- Joins an air cylinder to a narrower housing and centres the rod's bush.
- Datum: rod axis, positions given as (across, up); thickness counted from the housing's face.
- Housing: 100 mm wide. M12 threads at (±30, ±55), 8 mm dowels at (±35, 22).
- Cylinder cap: 160 mm square, face at 25 mm. M10 threads at the four (±70, ±70), at (70, 24) and at (-70, -24). These screws go in from the housing's end, with lock washers.
- Rod bush: 54 mm nose from 2 to 13 mm, then a 66 mm flange 12 mm thick that rests on the cap.
- The cap must seat on the adapter, not on the flange.
- Load: 7.2 kN along the rod, either way, and the cylinder's overhanging weight.
- 300 a year, for a welding cell.

The two bolt patterns decide the layout. The cylinder's screws lie outside the housing's width and the housing's screws lie inside it, so each set can be tightened from the side where it is free.

I take C45 plate, 25 mm thick and 160 mm square. It is flame-cut, faced and bored on a lathe, then drilled and milled. The M12 heads sit in counterbores 13 mm deep on the cap's side and vanish under the cap. For the M10 screws, open pockets cut 17 mm deep from the housing's side leave an 8 mm floor. Washer and head, 12.5 mm together, stay below the face. Each screw carries only 7.2 / 6 = 1.2 kN from the air.

The 54 mm bore centres the bush. Behind it a 67 mm recess takes the flange. At 12.2 mm deep it leaves 0.2 mm over the flange, so the cap closes on solid steel. The dowel holes are reamed through.

The model, in CadQuery:

```python
"""Adapter. Its face on the housing lies on z = 0."""

import math
import cadquery as cq

LEAD = 0.5  # lead-in chamfer of holes and small pieces
BIG_LEAD = 1

CAP = 160
CAP_EDGE = 5
CAP_BORE = 54
ADAPTER_T, ADAPTER_FLOOR, ADAPTER_POCKET, ADAPTER_POCKET_R = 25, 8, 20, 9
TIE = 70
CORNERS = [(sx * TIE, sy * TIE) for sx in (1, -1) for sy in (1, -1)]
SIDE_SCREWS = [(TIE, 24), (-TIE, -24)]
CAP_CLEAR = 11
BASE_SCREW_Z, BASE_SCREW_Y, BASE_DOWEL_Z, BASE_DOWEL_Y = 30, 55, 35, 22
BASE_CLEAR, BASE_HEAD, BASE_HEAD_DEPTH = 13.5, 20, 13
ADAPTER_DOWEL = 8
GLAND_FLANGE = 66
GLAND_FLANGE_T = 12
FLANGE_RECESS = GLAND_FLANGE_T + 0.2  # so that the cap seats on the adapter, not on the flange


def adapter_pockets():
    """Room for the heads of the six screws that hold the cylinder; each pocket is open to the edge."""
    half = ADAPTER_POCKET / 2
    return (
        cq.Workplane("XY")
        .pushPoints([(x + math.copysign(half, x), y + math.copysign(half, y)) for x, y in CORNERS])
        .rect(2 * ADAPTER_POCKET, 2 * ADAPTER_POCKET)
        .pushPoints([(x + math.copysign(half, x), y) for x, y in SIDE_SCREWS])
        .rect(2 * ADAPTER_POCKET, ADAPTER_POCKET)
        .extrude(ADAPTER_T - ADAPTER_FLOOR)
        .edges("|Z")
        .fillet(ADAPTER_POCKET_R)
    )


BASE_SCREWS = [(sx * BASE_SCREW_Z, sy * BASE_SCREW_Y) for sx in (1, -1) for sy in (1, -1)]
BASE_DOWELS = [(s * BASE_DOWEL_Z, BASE_DOWEL_Y) for s in (1, -1)]
ADAPTER_INSIDE = [(CAP_BORE + 2 * BIG_LEAD, 0), (CAP_BORE, BIG_LEAD), (CAP_BORE, ADAPTER_T - FLANGE_RECESS - LEAD), (CAP_BORE + 2 * LEAD, ADAPTER_T - FLANGE_RECESS),
                  (GLAND_FLANGE + 1, ADAPTER_T - FLANGE_RECESS), (GLAND_FLANGE + 1, ADAPTER_T)]

inside = (
    cq.Workplane("XZ")
    .polyline([(0, 0), *[(d / 2, z) for d, z in ADAPTER_INSIDE], (0, ADAPTER_T)])
    .close()
    .revolve(360, (0, 0, 0), (0, 1, 0))
)

adapter = (
    cq.Workplane("XY")
    .rect(CAP, CAP)
    .extrude(ADAPTER_T)
    .edges("|Z")
    .chamfer(CAP_EDGE)
    .cut(adapter_pockets())
    .cut(inside)
    .faces(">Z")
    .workplane(origin=(0, 0, ADAPTER_T))
    .pushPoints(CORNERS + SIDE_SCREWS)
    .hole(CAP_CLEAR)
    .pushPoints(BASE_SCREWS)
    .cboreHole(BASE_CLEAR, BASE_HEAD, BASE_HEAD_DEPTH)
    .pushPoints(BASE_DOWELS)
    .hole(ADAPTER_DOWEL)
)

# the dowel holes are the smallest circles
result = adapter.edges(cq.selectors.RadiusNthSelector(0)).chamfer(LEAD)
```
